At the shoulder joint the rear of the drive's barrel is open, and a technician must reach the board there with one small key. Design its cover, 500 a year, for daily hosing.

Origin: the middle of the cover's rim, with z along the barrel and x toward the side where the rim rises, by 0.34. The barrel is 119 mm outside and 109 mm inside. A foam gasket, 2 mm thick when squeezed, lies between.

Four M3 threaded posts stand ready. Two at x −19, y ±28 end at z 33.0; two at x 17, y ±23 end at z 43.0. The cover rests on them, and they set the gasket's squeeze. The board is 76 mm across and lies at z 16 to 18, with plugs up to 8 mm high on it and leads round its edge.

Posts of two heights suggest a slanted face, so the end face rises 0.36 along x, close to the rim's own slope. The screw pockets then come out about 9 and 12 mm deep.

PC-ABS is moulded with a 2.5 mm wall. Each post meets a 9 mm boss with a 2.5 mm seat under the screw head. The bosses stop on the posts, so a hard turn of the key can't crush the foam further.

Heads sit in 6.2 mm pockets below the surface, where nothing catches a cloth; the price is that the pockets need a brush. Each screw hole leads straight down to the board, so a nylon sealing washer, 6 mm across and 0.5 mm thick, goes under each head to keep the hose's water out. The body is 51 mm high on the axis and tapers to a face of 38 mm radius with a 5 mm rounded edge.

Four ribs reach 5 mm below the rim and centre the cover, 0.6 mm clear of the barrel's bore at its edge and 1.2 mm at their tips. Bosses and pockets have one degree of draft so that the part leaves its mould.

CAD program (build123d, mm):

```python
"""Shoulder cap."""

import math
from dataclasses import dataclass
from functools import cache
from typing import NamedTuple
from build123d import *

FRICTION_SHIM = 0.15  # on both faces of the hub, whose screws alone would slip
EDGE = 0.3  # broken edge
SEAL_GAP = 2  # at a moving seam
CLEAR = {3: 3.4, 4: 4.5, 5: 5.5, 6: 6.6, 8: 9}
COUNTERBORE = {3: 6, 4: 7.5, 5: 9.5, 6: 11}


class Ring(NamedTuple):
    """A bought bearing or seal."""
    bore: float
    d: float
    width: float


class Bolts(NamedTuple):
    """A circle of screws."""
    d: float
    length: float
    count: int
    circle: float
    first: float = 0


@dataclass(frozen=True)
class Drive:
    """z runs from the seam at the output into the housing; x points to the housing's neck."""
    tag: str
    case_d: float
    spigot_d: float
    spigot_length: float
    neck_bore: float
    flange_recess: tuple  # diameter, depth
    hub_shoulder_d: float
    hub_fillet: float  # at the root of that shoulder; 0 leaves it to the tool's nose
    main_bearing: Ring
    roller_circle: float
    outer_clamp_d: float
    output_seal: Ring
    gear: str
    spline_d: float
    spline_width: float
    tooth_circle: float
    cup_length: float
    boss: tuple  # flexspline's diameter, thickness, bore
    motor_d: float
    rotor_seal: Ring
    front_bearing: Ring
    rear_bearing: Ring
    spring_waves: int  # of the wave spring that preloads it
    spring_free: float  # that spring's free height
    stator: Ring
    winding: float  # height of an end winding
    rotor_bore: float
    tube_seal: Ring
    tube_bearing: Ring
    shaft_flats: float
    brake_d: float
    brake_length: float
    encoder_d: float
    mount: Bolts
    tie: Bolts
    spline: Bolts
    flex: Bolts
    flange: Bolts
    cam: Bolts
    brake: Bolts
    radial: Bolts
    dowel_r: float
    motor_torque: float
    amps: float
    wire_d: float
    brake_torque: float
    rated: float
    peak: float

    bearing_z = property(lambda m: CASE_FRONT + m.output_seal.width + 1)
    seat_z = property(lambda m: m.flange_recess[1] - SEAL_GAP - m.spigot_length)
    hub_z = property(lambda m: m.bearing_z + PILOT)
    nose_z = property(lambda m: m.hub_z - FRICTION_SHIM)
    bearing_end = property(lambda m: m.bearing_z + m.main_bearing.width)
    case_joint = property(lambda m: m.bearing_end + CASE_PILOT)
    cup_z = property(lambda m: m.bearing_end + HUB_SHOULDER)
    hub_end = property(lambda m: m.cup_z + m.boss[1] - 0.5)
    spline_z = property(lambda m: m.cup_z + m.cup_length)
    motor_z = property(lambda m: m.spline_z + m.spline_width)
    motor_face = property(lambda m: m.motor_z + m.spline.d + 0.5)
    motor_joint = property(lambda m: m.motor_face + MOTOR_SPIGOT)
    mount_z = property(lambda m: m.motor_joint + MOTOR_FLANGE)
    mount_head_z = property(lambda m: m.mount_z + 2 * m.mount.d - m.mount.length)
    tie_head_z = property(lambda m: m.mount_z - TIE_TIP - m.tie.length)
    shaft_z = property(lambda m: m.motor_z)
    cam_z = property(lambda m: m.shaft_z - m.cam.length / 2)
    tube_seal_z = property(lambda m: m.cam_z - m.cam.d - 0.5)
    front_z = property(lambda m: m.motor_z + m.rotor_seal.width + LIP)
    floor_z = property(lambda m: m.front_z + m.front_bearing.width)
    stator_z = property(lambda m: m.floor_z + 1 + m.winding)
    stator_end = property(lambda m: m.stator_z + m.stator.width)
    shield_z = property(lambda m: m.stator_end + m.winding + 1 + MOTOR_PILOT)
    brake_z = property(lambda m: m.shield_z + LIP)
    rear_z = property(lambda m: m.brake_z - LIP - WAVE_SPRING - m.rear_bearing.width)
    brake_hub_z = property(lambda m: m.brake_z + 0.5)
    brake_end = property(lambda m: m.brake_z + m.brake_length)
    reader_z = property(lambda m: m.brake_end + 2)
    rotor_ring_z = property(lambda m: m.reader_z + (READER[2] - ENCODER_RING) / 2)
    output_ring_z = property(lambda m: m.rotor_ring_z + READER[2])
    roof_z = property(lambda m: m.reader_z + 2 * READER[2])
    roof_top = property(lambda m: m.roof_z + ROOF)
    tube_end = property(lambda m: m.roof_z + m.tube_bearing.width + EDGE)
    board_z = property(lambda m: m.roof_top + BOARD_POST)
    board_top = property(lambda m: m.board_z + BOARD_THICK)
    tube_d = property(lambda m: m.tube_bearing.bore)
    shaft_bore = property(lambda m: m.tube_seal.bore + (2 if m.tube_d > 15 else 1))
    wall_r = property(lambda m: (m.motor_d + m.stator.d) / 4)
    encoder_seat = property(lambda m: math.floor(m.shaft_flats - 0.5))
    reader_r = property(lambda m: m.encoder_d / 2 + READ_GAP + READER[1] / 2)
    saddle_x = property(lambda m: m.motor_d / 2 - 1)
    saddle_z = property(lambda m: m.brake_z + SADDLE_FLAT - SADDLE[0] / 2 - 0.5)
    band_r = property(lambda m: m.case_d / 2 + BAND_THICK)
    pass_d = property(lambda m: m.motor_d + 2)
    lead_way_r = property(lambda m: m.pass_d / 2 + LEAD_WAY[1] - LEAD_WAY[0] / 2)


CASE_FRONT = 0.5
PILOT, CASE_PILOT, MOTOR_PILOT = 2, 5, 3  # of the flange in the inner ring, of the gear case in the bearing case, and of the end shield in the motor case
MOTOR_SPIGOT, MOTOR_FLANGE = 4.5, 5  # of the motor case, in the gear case and behind it
TIE_TIP = 0.8  # from the tips of the screws that tie a drive together to the housing's web
HUB_SHOULDER = 4.7
LIP = 1.5
WAVE_SPRING = 1
LEAD_WAY = (20, 4.5)  # diameter and depth of the two scallops that let a drive's leads through its housing's web
READER, READ_GAP = (22, 10, 4), 0.3
ENCODER_RING = 3
ROOF = 5
BAND_THICK = 3.5
LARGE = Drive(
    "Large", case_d=102, spigot_d=90, spigot_length=14, neck_bore=74, flange_recess=(52, 4), hub_shoulder_d=56, hub_fillet=0.6,
    main_bearing=Ring(50, 80, 13), roller_circle=64, outer_clamp_d=70, output_seal=Ring(55, 63, 5),
    gear="high-torque cup component set 25, boss bored to 24, 87 N m at 2000 rpm, 140 N m mean, 204 N m peak",
    spline_d=85, spline_width=10, tooth_circle=63.5, cup_length=21.8, boss=(40, 5.3, 24),
    motor_d=82, rotor_seal=Ring(40, 47, 4), front_bearing=Ring(35, 47, 7), rear_bearing=Ring(30, 37, 4), spring_waves=4, spring_free=2.5,
    stator=Ring(51, 70, 30), winding=4, rotor_bore=40, tube_seal=Ring(21, 40, 7), tube_bearing=Ring(20, 27, 4),
    shaft_flats=27.5, brake_d=66, brake_length=13, encoder_d=44,
    mount=Bolts(4, 70, 12, 92, 15), tie=Bolts(3, 60, 2, 92, 90), spline=Bolts(4, 16, 12, 75), flex=Bolts(4, 16, 8, 32),
    flange=Bolts(5, 30, 8, 40, 22.5), cam=Bolts(3, 10, 4, 29), brake=Bolts(3, 12, 3, 57, 30), radial=Bolts(4, 12, 20, 102),
    dowel_r=20.5, motor_torque=2, amps=11.5, wire_d=2, brake_torque=2, rated=140, peak=204)
BOARD_THICK = 1.6
BOARD_POST = 2.5  # over the carrier's roof
POSTS = ((-19, 28), (-19, -28), (17, 23), (17, -23))  # the cap's screws stand in line with these
SADDLE = (13, 9, 5)
SADDLE_FLAT = 17  # on the carrier's skirt, from its rim


@dataclass(frozen=True)
class Housing:
    drive: Drive
    mouth: float
    mouth_r: float
    r: float
    seam: float  # of the cap, on the axis
    slope: float  # of that seam, rising toward the neck
    neck_z: float
    neck_x: float
    neck_r: float
    flare: float  # of the neck at its end, toward the mouth
    blend: tuple  # where the neck runs out on the barrel: z in front, z behind, degrees to each side
    mates: Drive
    socket: bool  # else the neck ends in a spigot
    web_r: float
    neck_wall: float = 7  # at its end; more where the neck has a waist
    gasket: float = 2  # under the cap, as fitted


@dataclass(frozen=True)
class Cap:
    housing: Housing
    height: float  # on the axis
    face_r: float
    face_x: float
    face_slope: float
    edge: float
    cone: float  # the share of its taper that is straight
    posts: tuple  # length of the standoffs under each pair of screws
    bead: float = 0  # stands out round the rim
    panel: float = 0  # diameter of the disc that is sunk in the face


WALL = 5
CAP_WALL = 2.5
CAP_SEAT = 2.5
CAP_BOSS = 9
CAP_RIB = 5
BEAD_HIGH, PANEL_SUNK = 4, 0.6
PANEL_RING = (24, 0.4)  # diameter and depth of the groove in the sunk disc
SPOKES = (0, 27, 90, 155, 180, 205, 270, 333)  # degrees, of the ribs under the face of a cap with a single boss; this one has none
BRIDGE = 3
BRIDGE_ARM = 10
BRIDGE_POST = 8
ARM = Housing(LARGE, 0, 56, 59.5, 125, 0.34, 66, 64.8, 57, 25, (2, 138, 76), LARGE, False, 80)
SHOULDER_CAP = Cap(ARM, 51, 38, -7, 0.36, 5, 0.75, (15, 25))


def polar(r, angle):
    return r * math.cos(math.radians(angle)), r * math.sin(math.radians(angle))


def outline(*corners):
    """The points of a half section, from corners (r, z) or (r, z, chamfer)."""
    points = []
    for before, corner, after in zip(corners[-1:] + corners[:-1], corners, corners[1:] + corners[:1]):
        here, size = Vector(corner[:2]), corner[2] if len(corner) > 2 else 0
        points += [here + (Vector(other[:2]) - here).normalized() * size for other in (before, after)] if size else [here]
    return [(p.X, p.Y) for p, following in zip(points, points[1:] + points[:1]) if (following - p).length > 1e-6]


def half_section(*corners):
    """A face to revolve about z."""
    return Face(Wire.make_polygon([(r, 0, z) for r, z in outline(*corners)]))


def turned(*corners):
    return Solid.revolve(half_section(*corners), 360, Axis.Z)


def slanted(z, slope, x=0.0):
    """The plane through (x, 0, z) that rises along x."""
    return Plane((x, 0, z), x_dir=(1, 0, slope), z_dir=(-slope, 0, 1))


def oval(plane, r, slope):
    """The line in which a slanted plane cuts an upright cylinder."""
    return Wire([Edge.make_ellipse(r * math.hypot(1, slope), r, plane)])


def cap_frame(h):
    return Pos(0, 0, h.seam + h.gasket * math.hypot(1, h.slope))


@cache
def cap_body(cap, wall=0.0):
    """The cap's outside, or what lies so far within it, which runs on under the rim."""
    h, loops = cap.housing, []
    low = -0.1 if wall else 0
    for k in range(7):
        u = low + (1 - wall / cap.height - low) * k / 6
        taper, slope = cap.cone * u + (1 - cap.cone) * u * u, h.slope + (cap.face_slope - h.slope) * u
        lean = (cap.cone + 2 * (1 - cap.cone) * u) * (h.r - cap.face_r) / cap.height
        x = cap.face_x * taper
        loops.append(oval(slanted(cap.height * u + slope * x, slope, x), h.r + (cap.face_r - h.r) * taper - wall * math.hypot(1, lean), slope))
    body = Solid.make_loft(loops)
    body = body.fillet(cap.edge - wall, body.faces().filter_by(GeomType.PLANE).sort_by(Axis.Z)[-1].edges())
    if cap.bead and not wall:
        body += Solid.make_loft([oval(slanted(z, h.slope), h.r + out, h.slope) for z, out in ((0, cap.bead), (BEAD_HIGH / 2, cap.bead - 0.1), (BEAD_HIGH, -cap.bead))], ruled=True)
    if cap.panel:
        face, r = slanted(cap.height + cap.face_slope * cap.face_x - wall, cap.face_slope, cap.face_x), cap.panel / 2 + wall / 5
        body -= face.location * turned((0, -PANEL_SUNK), (r - PANEL_SUNK, -PANEL_SUNK), (r + PANEL_SUNK, PANEL_SUNK), (0, PANEL_SUNK))
        if not wall:
            ring, deep = PANEL_RING[0] / 2, PANEL_SUNK + PANEL_RING[1]
            body -= face.location * turned((ring, -deep), (ring + 2 * deep, 0), (ring - 2 * deep, 0))
    return body


def cap_screws(cap):
    """Where each boss ends, on its standoff: x, y, z."""
    h = cap.housing
    board = h.drive.board_top - cap_frame(h).position.Z
    if not cap.posts:
        return [(0, 0, board + BRIDGE_POST + BRIDGE)]
    return [(x, y, board + cap.posts[k // 2]) for k, (x, y) in enumerate(POSTS)]


def drafted(d, start, end, grows=1):
    """A boss or pin of diameter d at its start, with a degree of draft."""
    return turned((0, start), (d / 2, start), (d / 2 + grows * abs(end - start) * math.tan(math.radians(1)), end), (0, end))


def rib(side, angle):
    """A drafted rib from its side view, (r, z)."""
    low = min(z for _, z in side)
    faces = [Wire.make_polygon([Vector(r, way * (0.7 + (z - low) * 0.01), z) for r, z in side]) for way in (1, -1)]
    return Solid.make_loft(faces, ruled=True).rotate(Axis.Z, angle)


def cap_ribs(cap):
    """Four ribs that reach under the rim and centre the cap in its housing."""
    h, ribs = cap.housing, []
    tip = h.r - WALL - 0.4
    for angle in (0, 90, 180, 270):
        rim, edge = (h.slope * polar(r, angle)[0] for r in (tip, h.r + 1))
        ribs.append(rib([(tip - 4, rim - CAP_RIB), (tip - 0.8, rim - CAP_RIB), (tip, rim - 1), (tip + 0.05, rim + 1.5), (h.r + 1, edge + 1.5), (h.r + 1, rim + 75), (tip - 5.5, rim + 75)], angle))
    return ribs


def cap_spokes(cap):
    """Ribs from a single boss to the wall, so that the face doesn't dish and the rim squeezes its gasket."""
    if cap.posts:
        return []
    r, hub, low = cap.housing.r + 1, BRIDGE_ARM + 3, cap_screws(cap)[0][2] + 0.3
    ends = {angle: cap.height + cap.face_slope * polar(r, angle)[0] - CAP_WALL - CAP_RIB for angle in SPOKES}
    return [rib([(CAP_BOSS / 2 - 0.5, low), (hub, low), (r, end), (r, low + 20), (CAP_BOSS / 2 - 0.5, low + 20)], angle) for angle, end in ends.items()]


def cap_bosses(cap):
    return [drafted(CAP_BOSS, z, z + 40).moved(Pos(x, y, 0)) for x, y, z in cap_screws(cap)]


cap = SHOULDER_CAP

with BuildPart(mode=Mode.PRIVATE) as room:
    add(cap_body(cap, CAP_WALL))
    add([*cap_ribs(cap), *cap_bosses(cap), *cap_spokes(cap)], mode=Mode.SUBTRACT)
with BuildPart(mode=Mode.PRIVATE) as toes:
    add(cap_ribs(cap))
    split(bisect_by=slanted(1, cap.housing.slope), keep=Keep.BOTTOM)
with BuildPart() as shell:
    add(cap_body(cap))
    add(room.part, mode=Mode.SUBTRACT)
    add(toes.part)
    for x, y, z in cap_screws(cap):
        with Locations((x, y, 0)):
            add(drafted(COUNTERBORE[3] + 0.2, z + CAP_SEAT, z + 40), mode=Mode.SUBTRACT)
            add(drafted(CLEAR[3], z + CAP_SEAT + 0.5, z - 1), mode=Mode.SUBTRACT)

result = shell.part
```
